- Carries two air valves on the front of an upright column, and ends the upward travel of a carriage that slides on it.
- Datum: the column's centre line on its front face, at the height where the carriage must stop.
- Column: 40 mm wide, with a slot down its middle that takes M6 nuts.
- Carriage: its slide liner arrives from below. It is 42 mm wide and lies 0.15 to 4.15 mm off the column's face. Level with its top comes the carriage's arm, 21 to 33.7 mm left of centre, which reaches 18 mm in front of that face.
- Valves: on a 14 mm manifold that reaches from 74.5 to 18.5 mm left of centre and up to 111 mm high. M3 × 45 screws at 67.5, 52.5, 40.5 and 25.5 mm left, 95 mm up; 5 mm of each comes through. The coils hang down to height 7.
- Weight 4 N; the carriage may be pushed up with 100 N.
- Number: 60 a year.

The lower edge of the plate is the stop, and the plate is thicker than the liner stands off the column, so that liner and arm share the push. At 4.76 mm it covers the full 4.15 mm; a 1.5 mm sheet would catch only about a third of the liner, though the arm would still meet its whole thickness and could not ride over it.

The same thickness gives the M3 screws nine threads, so the manifold needs no nuts behind the plate. It is 6061 aluminium, laser-cut, tapped and anodised.

The outline is 100 × 115 mm. It runs from the column's right edge to 80 mm left of centre, which backs the manifold and both coils and keeps them from being knocked from behind. Two 6.6 mm holes on the centre line, 20 and 95 mm up, clamp it to the slot. The lower one sits close to the edge that takes the carriage's push, and the pair keeps the plate from turning.

CAD program (CadQuery, mm):

```python
"""Solenoid plate."""

import cadquery as cq

M3 = (3, 0.5, 2.5)
CLEAR = {3: 3.4, 4: 4.5, 5: 5.5, 6: 6.6, 8: 9}
THIN_PLATE = 4.76
BAR = 40
SOLENOID_PLATE = (100, 115)
SOLENOIDS_AT = [(-60, 95), (-33, 95)]
SOLENOID_PLATE_SCREWS = (20, 95)


def solenoid_screws(points):
    return [(x + s * 7.5, y) for x, y in points for s in (-1, 1)]


result = (
    cq.Workplane("XY")
    .center(BAR / 2 - SOLENOID_PLATE[0] / 2, SOLENOID_PLATE[1] / 2)
    .rect(*SOLENOID_PLATE)
    .extrude(THIN_PLATE)
    .edges("|Z")
    .fillet(3)
    .faces(">Z")
    .workplane(origin=(0, 0, THIN_PLATE))
    .pushPoints([(0, y) for y in SOLENOID_PLATE_SCREWS])
    .hole(CLEAR[6])
    .faces(">Z")
    .workplane(origin=(0, 0, THIN_PLATE))
    .pushPoints(solenoid_screws(SOLENOIDS_AT))
    .hole(M3[0])
)
```
